- Link between shoulder and elbow of a 3 kg robot arm; it also houses the cable harness between the two joints.
- Datum: the shoulder axis where it crosses the robot's middle plane. "Out" is sideways from that plane.
- Shoulder gear output: face 76 mm out, ring Ø140, twelve M5 places on Ø128.
- Elbow gear output: parallel axis 330 mm along, face 79 mm out, ring Ø90, twelve M3 places on Ø84.
- The drums of both neighbours end 51 mm out and turn past the arm.
- With the front stop pressed in, the arm leans 140° forward from upright, past the pedestal's round collar: Ø216, its axis 65 mm behind the datum, its top 89 mm below.
- Two steel stop blocks, feet 38 × 26 × 14 mm, one M8 each, 28 mm from the thrust end, 88 and 117 mm along, 1 and 22 mm behind the line through both axes. Thrust along the foot, 38 mm out: 9.7 kN backward and 7.7 kN forward.
- An elbow stop pin, Ø10 on 52 mm radius, reaches 66 mm out and at zero stands straight beyond the elbow axis. At 61.5° forward and 111.5° back it hits urethane pads, 12 × 35 × 14 mm, carried by this part with 3.3 kN.
- Harness Ø16.5 mm with three Ø15 × 36 mm plugs, reachable from outside.
- Cast cover on the outer side, joint 110 mm out, ten M4 in two rows 63 mm apart, at 86 mm pitch. Inside, an M4 earth stud.
- Zero marks, 2 mm wide and deep, facing those of the drums: in front at the shoulder, behind at the elbow.
- Shoulder torque 280 N m at peak, 590 at a stop. 300 a year.

The arm has to be a stiff beam and a cable duct at once, so I make it a channel, open on the outer side for the harness. Open, it is soft in twist; the screwed-on cover closes it to a box. Between the hubs it is 84 mm wide and 58 mm deep with a 6 mm floor. At 300 a year that is a sand casting in A356, with both gear seats milled.

The inner face lies 52 mm out, 1 mm clear of the turning drums. Each hub is recessed to its gear face and holds the output ring in a pilot, with ten screws and a dowel hole for clocking.

The stop blocks sit in pockets 14 mm deep, so the casting's wall takes the thrust; the M8 keeps the block from tipping, with 9,700 × 21 / 28 = 7.3 kN. On the 17 mm flat of the pocket end, 9,700 / (17 × 14) = 41 MPa. The floor is thickened there, which leaves 10.5 mm under the bolt head. Two cast lugs, 14 mm thick, back the elbow pads. Ribs across the channel carry the harness clamps and plugs.

CAD program (CadQuery, mm):

```python
"""Upper arm. The origin is the datum; out is -y, along the arm is +z, forward is +x. J2 is the shoulder, J3 the elbow."""

import math
import cadquery as cq

X, Y = cq.Vector(1, 0, 0), cq.Vector(0, 1, 0)
UPPER_ARM = 330
RANGE = {"J3": (-110, 60)}
DRAFT = 1.2
STOCK = 2
WALL = 6
BLEND = 4
PRINT = 22  # how far a core stands out of its casting
LEAD_IN = 0.5
SEAT_PLAY = 0.1
PITCH = {2.5: 0.45, 3: 0.5, 4: 0.7, 5: 0.8, 6: 1, 8: 1.25, 10: 1}  # M10 is fine-pitched
TAP_DRILL = {2.5: 2.05, 3: 2.5, 4: 3.3, 5: 4.2, 6: 5, 8: 6.8, 10: 9}
CLEARANCE = {2.5: 2.9, 3: 3.4, 4: 4.5, 5: 5.5, 6: 6.6, 8: 9}
COUNTERBORE = {3: 6.2, 4: 7.6, 5: 9.2, 8: 14}
DRILL_POINT = 140
EARTH_THREAD = 4
MARK = 2  # width and depth of the zero marks: at an axis's zero a blade of this thickness drops into the marks of both its links


class Drive:
    def __init__(self, ring_d, ring_pcd, ring_screws, screw, nose_d):
        self.ring_d = ring_d  # output ring
        self.ring_pcd = ring_pcd
        self.ring_screws = ring_screws
        self.screw = screw  # in the output ring and the circular spline
        self.tube_flange = nose_d + 14  # nose_d: both ends of the rotor shaft


BIG = Drive(140, 128, 12, 5, 36)
MID = Drive(90, 84, 12, 3, 28)
J2_FACE_Y = -76
J3_FACE_Y = -79
BUMPER = (25, 40)
BUMPERS = {"Front": (23, 88, 95), "Rear": (-46, 117, 90)}  # x and z of the free face, on the upper arm; Shore A
STOP_BLOCK, STOP_BLOCK_CORNER = (12, 26, 26, 14), 4.5  # thickness of the upstand; the foot's length beyond it, width and thickness
STOP_BOLT_X, STOP_BOLT_Y = 16, -76.5  # from the upstand; seat of the head
ARM_RELIEF = (42, 88, 20, 17)  # x, z, width and depth of the notch in the arm's inner edge that clears the pedestal's collar while the front bumper is pressed in
ARM_INNER = -52
ARM_CREASE = -96
ARM_OUTER = -110
ARM_HALF, ARM_END_R = 41, 37
J2_HUB = (75, -81, -101)  # radius, y of the rim, y where the cone meets the arm
J3_HUB = (66, -73, -91)
J2_HEAD_Y, J3_HEAD_Y = -81, -84.5  # floors of the counterbores
ARM_SCREW_X = 31.5
ARM_SCREW_PITCH = 86
ARM_RIBS, ARM_RIB_Y, ARM_DECK_Y, ARM_DECK_R = (137, 247), -92, -86, (81, 67)
RELAY_X = -4
RELAY_RIB = 198
RELAY_HOLDER = (34, 22, 3)
ARM_STUD_X = 22.5
ELBOW_PIN = (10, 32)
ELBOW_PIN_R = 52
ELBOW_PAD = (12, 35, 14)
ELBOW_STOP_T = 14
OVERRUN = 1.5
ELBOW_PAD_NOSE, ELBOW_PAD_ROOM = 14, 0.5  # from the pad's struck end to where it lies along the pin's path; play in its recess in the hub's wall
SADDLE_PITCH = 36


def outline(plane, corners):
    """A closed wire on the workplane through corners (u, v) or (u, v, radius)."""
    points = [cq.Vector(c[0], c[1]) for c in corners]
    turns = []
    for k, (corner, here) in enumerate(zip(corners, points)):
        radius = corner[2] if len(corner) > 2 else 0
        if not radius:
            turns.append((here,))
            continue
        back, on = (points[k - 1] - here).normalized(), (points[(k + 1) % len(points)] - here).normalized()
        half = back.getAngle(on) / 2
        reach, crown = radius / math.tan(half), radius / math.sin(half) - radius
        turns.append((here + back * reach, here + (back + on).normalized() * crown, here + on * reach))
    wire = plane.moveTo(turns[0][0].x, turns[0][0].y)
    for bend, following in zip(turns, turns[1:] + turns[:1]):
        if len(bend) == 3:
            wire = wire.threePointArc(bend[1], bend[2])
        if (following[0] - bend[-1]).Length > 1e-5:
            wire = wire.lineTo(following[0].x, following[0].y)
    return wire.close()


def oblong(u0, u1, v0, v1, radius=0):
    return [(u0, v0, radius), (u1, v0, radius), (u1, v1, radius), (u0, v1, radius)]


def both_sides(corners):
    """Corners on the +u side, and their mirror images."""
    return [*corners, *((-c[0], *c[1:]) for c in reversed(corners) if c[0])]


def at_y(y):
    """u is x, v is z; it looks toward -y."""
    return cq.Workplane("XZ", origin=(0, y, 0))


def slope(length):
    return length * math.tan(math.radians(DRAFT))


def loft(rows):
    """Ruled between outlines, each given by its y and its corners."""
    return cq.Workplane(obj=cq.Solid.makeLoft([outline(at_y(y), corners).val() for y, corners in rows], True)).clean()


def drafted(y0, y1, u0, u1, v0, v1, radius=0):
    """An oblong block that narrows from y0 to y1."""
    by = slope(abs(y1 - y0))
    return loft([
        (y0, oblong(u0, u1, v0, v1, radius)),
        (y1, oblong(u0 + by, u1 - by, v0 + by, v1 - by, radius - by if radius else 0)),
    ])


def radial(angle):
    """Angles count from +z about Y."""
    return cq.Vector(math.sin(math.radians(angle)), 0, math.cos(math.radians(angle)))


def turn(profile, origin=(0, 0, 0), out=Y):
    """Revolves corners (radius, along) about the axis, with the seam off the parting planes."""
    seam = radial(37)
    plane = cq.Plane(origin, seam, seam.cross(out))
    return outline(cq.Workplane(plane), profile).revolve(360, (0, 0), (0, 1), combine=False)


def circle(centre, pcd, count, phase=0.0, without=()):
    """Points on a bolt circle."""
    angles = [phase + 360 * k / count for k in range(count)]
    return [cq.Vector(*centre) + radial(a) * (pcd / 2) for a in angles if round(a) not in without]


def holes(kind, points, out, d, depth, head_d=0, head_h=0, lead_in=0):
    """Tools of equal holes. Each point is a mouth, or the face that a screw's head bears on; out points away from the metal."""
    drill_d, drill_depth = d, depth
    if kind == "tap":
        drill_d, drill_depth = TAP_DRILL[d], depth + 3 * PITCH[d]
    elif kind == "ream":
        drill_d, drill_depth = d - 0.2, depth + 1
    r, core = d / 2, drill_d / 2
    point = 0 if kind == "bore" else core / math.tan(math.radians(DRILL_POINT / 2))
    if head_d:  # counterbore above the point
        mouth = [(0, head_h), (head_d / 2, head_h), (head_d / 2, 0), (r, 0)]
    elif lead_in:
        mouth = [(0, 0), (r + lead_in, 0), (r, -lead_in)]
    else:
        mouth = [(0, 0), (r, 0)]
    step = [(core, -depth), (core, -drill_depth)] if core < r else []
    profile = [*mouth, (r, -depth), *step, (0, -drill_depth - point)]
    return cq.Workplane().newObject([turn(profile, p, out).val() for p in points])


def tapped(points, out, size, depth, spot=(0, 0)):
    return holes("tap", points, out, size, depth, *spot)


def through(points, out, size, depth, sunk):
    return holes("drill", points, out, CLEARANCE[size], depth + 1, COUNTERBORE[size], sunk)


def bored(point, out, d, depth, lead_in=LEAD_IN):
    return holes("bore", [cq.Vector(*point)], out, d, depth, lead_in=lead_in)


def dowelled(points, out, d, depth):
    return holes("ream", points, out, d, depth, lead_in=0.3)


def notch(start, run, width, depth):
    """A slot that runs out over an edge, from the middle of its round end, on the floor, along x into the air."""
    plan = [(-width / 2, -width / 2, width / 2), (abs(run), -width / 2), (abs(run), width / 2), (-width / 2, width / 2, width / 2)]
    return outline(cq.Workplane(cq.Plane(start, X * run, Y)), plan).extrude(depth)


ARM_AXES = ((0, 0, 0), (0, 0, UPPER_ARM))
ARM_SCREWS = [(x, UPPER_ARM / 2 + k * ARM_SCREW_PITCH) for x in (-ARM_SCREW_X, ARM_SCREW_X) for k in range(-2, 3)]
STOP_BLOCKS = {name: cq.Plane((x - math.copysign(BUMPER[1], x), ARM_INNER, z), X * x, Y) for name, (x, z, _) in BUMPERS.items()}
RELAY_SCREWS = [x * (RELAY_HOLDER[0] / 2 - 6) for x in (-1, 1)]
ARM_HOLES = {
    "J2 room": bored((0, ARM_INNER, 0), Y, BIG.ring_d + 1, ARM_INNER - J2_FACE_Y - 4),
    "J2 pilot": bored((0, J2_FACE_Y + 4, 0), Y, BIG.ring_d, 4, lead_in=0.3),
    "J2 cables": bored((0, J2_FACE_Y, 0), Y, BIG.tube_flange + 2, J2_FACE_Y - ARM_DECK_Y + 1),
    "J2 dowel": dowelled(circle((0, J2_FACE_Y, 0), BIG.ring_pcd, 1, 22.5), Y, 4, 6),
    "J3 pilot": bored((0, J3_FACE_Y + 5, UPPER_ARM), Y, MID.ring_d, 5),
    "J3 cables": bored((0, J3_FACE_Y, UPPER_ARM), Y, MID.tube_flange + 2, J3_FACE_Y - ARM_DECK_Y + 1),
    "J3 dowel": dowelled(circle((0, J3_FACE_Y, UPPER_ARM), MID.ring_pcd, 1, 127.5), Y, 3, 5),
    "J2 screws": through(circle((0, J2_HEAD_Y, 0), BIG.ring_pcd, BIG.ring_screws, 0, (30, 330)), -Y, BIG.screw, J2_FACE_Y - J2_HEAD_Y, 14),
    "J3 screws": through(circle((0, J3_HEAD_Y, UPPER_ARM), MID.ring_pcd, MID.ring_screws, 15, (135, 225)), -Y, MID.screw, J3_FACE_Y - J3_HEAD_Y, 30),
    "cover screws": tapped([cq.Vector(x, ARM_OUTER, z) for x, z in ARM_SCREWS], -Y, 4, 9),
    "clamp screws": tapped([cq.Vector(x * SADDLE_PITCH / 2, ARM_RIB_Y, z) for x in (-1, 1) for z in ARM_RIBS], -Y, 3, 8),
    "holder screws": tapped([cq.Vector(RELAY_X + x, ARM_RIB_Y, RELAY_RIB) for x in RELAY_SCREWS], -Y, 3, 8),
    "earth": tapped([cq.Vector(ARM_STUD_X, ARM_RIB_Y + 1.6, RELAY_RIB)], -Y, EARTH_THREAD, 10, (14, 3)),
    "stop bolts": through([plane.toWorldCoords((STOP_BOLT_X, 0, STOP_BOLT_Y - ARM_INNER)) for plane in STOP_BLOCKS.values()], -Y, 8, ARM_INNER - STOP_BLOCK[3] - STOP_BOLT_Y, 12),
}
ARM_MARKS = [
    notch((J2_HUB[0] - 1.5, ARM_INNER - MARK, 0), 4, MARK, MARK),
    notch((2 - J3_HUB[0], ARM_INNER - MARK, UPPER_ARM), -4, MARK, MARK),
]
# Relief for the pedestal's collar
ARM_NOTCH = notch((ARM_RELIEF[0], ARM_INNER - ARM_RELIEF[3], ARM_RELIEF[1]), 3, *ARM_RELIEF[2:])
ELBOW_PAD_ANGLE = OVERRUN + math.degrees(math.asin((ELBOW_PIN[0] / 2 + ELBOW_PAD_NOSE) / ELBOW_PIN_R))


def arm_plan(half, end):
    """The upper arm seen along its axes: round at the ends, fuller between the hubs."""
    return both_sides([(end, -end, end), (end, 15), (half, 60), (half, UPPER_ARM - 65), (end, UPPER_ARM - 25), (end, UPPER_ARM + end, end)])


def upper_arm_body():
    inner, outer = ARM_INNER + STOCK, ARM_OUTER - STOCK
    rows = [(inner, ARM_HALF + slope(inner - ARM_CREASE), ARM_END_R + 1.3), (ARM_CREASE, ARM_HALF, ARM_END_R + 0.3), (outer, ARM_END_R, ARM_END_R - 0.1)]
    body = loft([(y, arm_plan(half, end)) for y, half, end in rows])
    for axis, (r, rim, cone) in zip(ARM_AXES, (J2_HUB, J3_HUB)):
        body = body.union(turn([(0, inner), (r + slope(inner - rim), inner), (r, rim, 4), (ARM_END_R - 3, cone), (0, cone)], axis))
    # Blend where the elbow's hub meets the arm
    seam = cq.selectors.BoxSelector(
        (-ARM_HALF - 2, J3_HUB[2] - 1, UPPER_ARM - 60), (ARM_HALF + 2, inner + 1, UPPER_ARM + 40), boundingbox=True
    )
    body = body.edges(seam).fillet(BLEND)
    # Harness channel with its decks, ribs and bosses
    half = ARM_END_R - WALL + 1
    channel = drafted(outer - 1, ARM_INNER - WALL, -half, half, -half, UPPER_ARM + half, half).faces(">Y").edges().fillet(3)
    for axis, r in zip(ARM_AXES, ARM_DECK_R):
        channel = channel.cut(turn([(0, inner), (r + 2, inner), (r, ARM_DECK_Y, 4), (0, ARM_DECK_Y)], axis))
    channel = channel.cut(drafted(ARM_INNER, STOP_BOLT_Y - 1.5, -50, 50, J2_HUB[0] - 10, ARM_RIBS[0]))
    for z in (*ARM_RIBS, RELAY_RIB):
        channel = channel.cut(drafted(ARM_INNER, ARM_RIB_Y, -50, 50, z - 5, z + 5))
    for x, z in ARM_SCREWS:
        channel = channel.cut(turn([(0, ARM_INNER), (7, ARM_INNER), (5.5, outer - 2), (0, outer - 2)], (x, 0, z)))
    return body.cut(channel)


def upper_arm_cores():
    """The recesses in the two hubs."""
    inner, end, r2, r3 = ARM_INNER + STOCK, ARM_INNER + PRINT, BIG.ring_d / 2 - STOCK, J3_HUB[0] - WALL
    cores = turn([(0, end), (r2 - 2, end), (r2, inner), (r2 - 1, J2_FACE_Y + STOCK, 3), (0, J2_FACE_Y + STOCK)], ARM_AXES[0])
    pilot = [(MID.ring_d / 2 + 5, J3_FACE_Y + 5), (MID.ring_d / 2 - STOCK, J3_FACE_Y + 5), (MID.ring_d / 2 - 3, J3_FACE_Y + STOCK, 2), (0, J3_FACE_Y + STOCK)]
    cores = cores.union(turn([(0, end), (r3 - 2, end), (r3, inner), (r3 - 1, J3_HUB[1] + 4, 4), *pilot], ARM_AXES[1]))
    pad_y = ARM_INNER - ELBOW_PAD[2] - 0.5
    for side, limit in zip((-1, 1), RANGE["J3"]):
        frame = cq.Plane((0, inner, UPPER_ARM), radial(limit + side * ELBOW_PAD_ANGLE), Y)
        pad = cq.Workplane(frame).center(ELBOW_PIN_R - 0.5, side * (ELBOW_PAD[1] / 2 - ELBOW_PAD_NOSE))
        recess = oblong(0, ELBOW_PAD[0] / 2 + ELBOW_PAD_ROOM, -ELBOW_PAD[1] / 2, ELBOW_PAD[1] / 2)
        cores = cores.union(outline(pad, recess).extrude(pad_y - ELBOW_PAD_ROOM - inner, combine=False))
        plan = oblong(-ELBOW_PAD[0] / 2 - 0.5, 20, side * ELBOW_PAD[1] / 2, side * (ELBOW_PAD[1] / 2 + ELBOW_STOP_T))
        cores = cores.cut(outline(pad, plan).extrude(J3_FACE_Y - inner, combine=False))
    return cores


def stop_block(plane, play=0):
    """The foot, from the floor of its pocket."""
    upstand, length, width, foot = STOP_BLOCK
    by = play / 2
    plan = oblong(-upstand - by, length + by, -width / 2 - by, width / 2 + by, STOP_BLOCK_CORNER + by)
    return outline(cq.Workplane(plane).workplane(offset=-foot), plan).extrude(foot)


arm = upper_arm_body().cut(upper_arm_cores())
arm = arm.intersect(at_y(ARM_INNER).center(0, UPPER_ARM / 2).rect(200, UPPER_ARM + 200).extrude(ARM_INNER - ARM_OUTER))
for plane in STOP_BLOCKS.values():
    arm = arm.cut(stop_block(plane, SEAT_PLAY))
for tools in (*ARM_HOLES.values(), *ARM_MARKS, ARM_NOTCH):
    arm = arm.cut(tools)

result = arm
```
